- Job: the hollow post on which a powered broom hangs and swings 15 degrees each way; the drive shaft runs down inside it.
- Datum: top face of the broom's gear case; heights count upward.
- Gear case: 69 mm pilot bore, M8 threads at (±26, ±34).
- Shaft: 25.4 mm, with 20 mm ends in two sealed 6004-2RS bearings (42 × 12 mm). The gears put the lower one's bottom at -12 and the upper one's top at 254.
- A 6.35 mm swing plate, bore 50.2 mm, is welded on with its underside at 138.
- Two bronze bushes, bore 50 mm, at 147 to 167 and 208 to 228; the column hangs on the upper one's flange, at 231, over a 2 mm shim.
- Gear grease above must not leak down.
- Kerb strike: 434 N·m bending at the lower bush, 725 N·m twist below the plate.
- 12 a year.

Bearing seats, pilot and journal must share one axis, so the column is turned in one piece with its 100 mm flange. Nothing is then welded or pressed round a bearing seat. Thick S235 tube with a 38.1 mm bore saves drilling 266 mm deep, and leaves 6 mm round the shaft.

The journal is 49.86 mm in diameter. At the lower bush it bends with 434 / 8.0 = 54 MPa. Below, the post is 54 mm, which gives the swing plate a shoulder and takes the twist at 31 MPa. The plate is welded at that shoulder, away from journal and seats.

The seats are 0.02 mm under the bearings' 42 mm. An 8 mm flange takes four M8 screws. A groove at 233 holds the circlip on which everything hangs. Another, inside the upper bush, takes an O-ring that keeps the grease up outside the post; inside it, the upper bearing's seals do.

The part in CadQuery (millimetres):

```python
"""Column. Turned in one with the flange and pilot of the lower gear case, so nothing is welded or pressed round a bearing seat. z counts from the ground: the gear case's top face, the brief's datum, is z = 282"""

import cadquery as cq

CLEAR = {3: 3.4, 4: 4.5, 5: 5.5, 6: 6.6, 8: 9, 10: 11, 12: 13.5}
BEARINGS = {"6004": (20, 42, 12, 27), "6201": (12, 32, 10, 18.4), "6204": (20, 47, 14, 28.6), "6205": (25, 52, 15, 33.6)}
TIGHT = 0.02  # a bearing's seat is so much under its outer ring (N7)
BRUSH_Z = 200
HOOD_Z = 420
BUSH_FLANGE = 3
COLUMN_D, COLUMN_JOURNAL, COLUMN_ZS, COLUMN_FLANGE, FLANGE_T = 54, 50, (270, 536), 100, 8
SLEEVE_TOP = 510
O_RING_Z = 500
THRUST_SHIM = 2
CIRCLIP = (47, 2)
CASE_TOP = 82
PILOT_D = 69
COLUMN_SCREWS = [(x, y) for x in (-26, 26) for y in (-34, 34)]
LEAD = 0.5  # lead-in chamfer on outer corners


def level(z):
    """Horizontal workplane at height z."""
    return cq.Workplane("XY", origin=(0, 0, z))


def shaft_groove(d, z, width):
    """What a ring groove of diameter d takes from a shaft along z, from z up."""
    return level(z).circle(d / 2 + 10).circle(d / 2).extrude(width)


CIRCLIP_Z = SLEEVE_TOP + BUSH_FLANGE + THRUST_SHIM

_, outer, width, _ = BEARINGS["6004"]
(z0, z1), face = COLUMN_ZS, BRUSH_Z + CASE_TOP

# pilot, flange and tube, then the journal above the tube's chamfered shoulder
column = (
    level(z0).circle((PILOT_D - 0.05) / 2).extrude(face - z0)
    .copyWorkplane(level(face)).circle(COLUMN_FLANGE / 2).extrude(FLANGE_T)
    .copyWorkplane(level(face + FLANGE_T)).circle(COLUMN_D / 2).extrude(HOOD_Z - face - FLANGE_T)
    .faces(">Z").edges().chamfer(LEAD)
    .copyWorkplane(level(HOOD_Z)).circle((COLUMN_JOURNAL - 0.14) / 2).extrude(z1 - HOOD_Z)
)

# bore with a bearing seat at each end
column = (
    column
    .copyWorkplane(level(z0)).circle(38.1 / 2).cutBlind(z1 - z0)
    .copyWorkplane(level(z0)).circle((outer - TIGHT) / 2).cutBlind(width)
    .copyWorkplane(level(z1)).circle((outer - TIGHT) / 2).cutBlind(-width)
)

# lead-ins: both ends, the flange's rim and the bore's shoulders
column = column.faces("<Z or >Z").edges().chamfer(LEAD)
column = column.edges(cq.selectors.RadiusNthSelector(-1)).chamfer(LEAD)
column = column.edges(cq.selectors.RadiusNthSelector(0)).chamfer(LEAD)

result = (
    column
    .cut(shaft_groove(45.2, O_RING_Z - 2, 4))
    .cut(shaft_groove(CIRCLIP[0], CIRCLIP_Z, CIRCLIP[1] + 0.15))
    .copyWorkplane(level(face + FLANGE_T))
    .pushPoints(COLUMN_SCREWS).circle(CLEAR[8] / 2).cutBlind(-FLANGE_T)
)
```
